- The foot holds one roll hoop upright on the deck of a 4 kg inspection robot. The hoop pulls out when its fixing is released.
- Hoop: 6.35 mm stainless rod, two legs 81 mm apart with a scatter of 0.65 mm. The legs end 3 mm above the deck. The top bar's centre is 92.5 mm above the deck.
- The front leg has a 5.5 mm dimple on its front side, 10 mm above the deck.
- Deck: 3 mm aluminium, with two 4.5 mm holes 50 mm apart, centred between the legs and in line with them.
- Free width: 16 mm inboard of the legs' line, and 10 mm outboard, where a deck screw must stay reachable.
- Loads at the hoop's top: 120 N down, 60 N sideways.
- Wet, dirty, knocked about.
- 300 a year.

The sideways load decides the foot: 60 × 92.5 = 5,550 N mm tries to tip it. An 18 mm width gives the deck screws a 9 mm lever, so the two share about 620 N, which M4 threads cut in 6061 carry easily.

The bar is milled 101 mm long and 18 high. Sockets 15 mm deep hold the legs. The front one is a round 6.5 mm and locates the hoop. The rear one is a slot of 6.5 × 8, which guides the leg sideways but takes up the scatter in the span.

An M5 thread runs from the front face into the front socket, 10 mm up, so a screw's tip locks in the dimple. It has 6.75 mm of thread in solid metal, with no insert to push out.

The socket mouths are countersunk, and the top edges are rounded by 1 mm.

The part in CadQuery (millimetres):

```python
"""Cage foot. The cage screw's thread is cut in the bar itself, so that its force closes in metal round the hoop's leg."""

import cadquery as cq

THREAD_PITCH = {2: 0.4, 2.5: 0.45, 3: 0.5, 4: 0.7, 5: 0.8, 6: 1}
HOOP_SPAN = 81
FOOT_W, FOOT_L, FOOT_H, FOOT_FLOOR, FOOT_SCREW_Y, FOOT_CLAMP_Z = 18, 101, 18, 3, 25, 10
FOOT_CORNER, FOOT_EDGE, FOOT_SINK, GROOVE_X, GROOVE_L, GROOVE_W, GROOVE_DEPTH = 5, 1, 10, 4, 56, 2.5, 0.8
HOOP_SOCKET, FOOT_THREAD = 6.5, 8.5
HOOP_SLOT = 8  # the rear socket is a slot along the bar, which takes the scatter of the bent hoop's span
TAP_ROOM = 1.2


def tapped_hole(body, points, d, length):
    """A blind thread from z = 0 up at each point, with room past it for the tap."""
    bottom = cq.Workplane("XY")
    return (
        body.copyWorkplane(bottom)
        .pushPoints(points)
        .circle(d / 2)
        .cutBlind(length)
        .copyWorkplane(bottom)
        .pushPoints(points)
        .circle((d - THREAD_PITCH[d]) / 2)
        .cutBlind(length + TAP_ROOM)
    )


top = cq.Workplane("XY", origin=(0, 0, FOOT_H))

foot = (
    cq.Workplane("XY")
    .box(FOOT_W, FOOT_L, FOOT_H, centered=(True, True, False))
    .edges("|Z")
    .fillet(FOOT_CORNER)
    .faces(">Z")
    .edges()
    .fillet(FOOT_EDGE)
)
foot = (
    foot.copyWorkplane(top)
    .pushPoints([(-GROOVE_X, 0), (GROOVE_X, 0)])
    .slot2D(GROOVE_L, GROOVE_W, 90)
    .cutBlind(-GROOVE_DEPTH)
)
foot = (
    foot.copyWorkplane(top)
    .pushPoints([(0, -HOOP_SPAN / 2), (0, HOOP_SPAN / 2)])
    .cskHole(HOOP_SOCKET, FOOT_SINK, 120, depth=FOOT_H - FOOT_FLOOR)
)
foot = (
    foot.copyWorkplane(top)
    .pushPoints([(0, HOOP_SPAN / 2)])
    .slot2D(HOOP_SLOT, HOOP_SOCKET, 90)
    .cutBlind(-(FOOT_H - FOOT_FLOOR))
)
foot = tapped_hole(foot, [(0, -FOOT_SCREW_Y), (0, FOOT_SCREW_Y)], 4, FOOT_THREAD)
foot = (
    foot.copyWorkplane(cq.Workplane("XZ", origin=(0, -FOOT_L / 2, FOOT_CLAMP_Z)))
    .pushPoints([(0, 0)])
    .hole(5, (FOOT_L - HOOP_SPAN) / 2)
)

result = foot
```
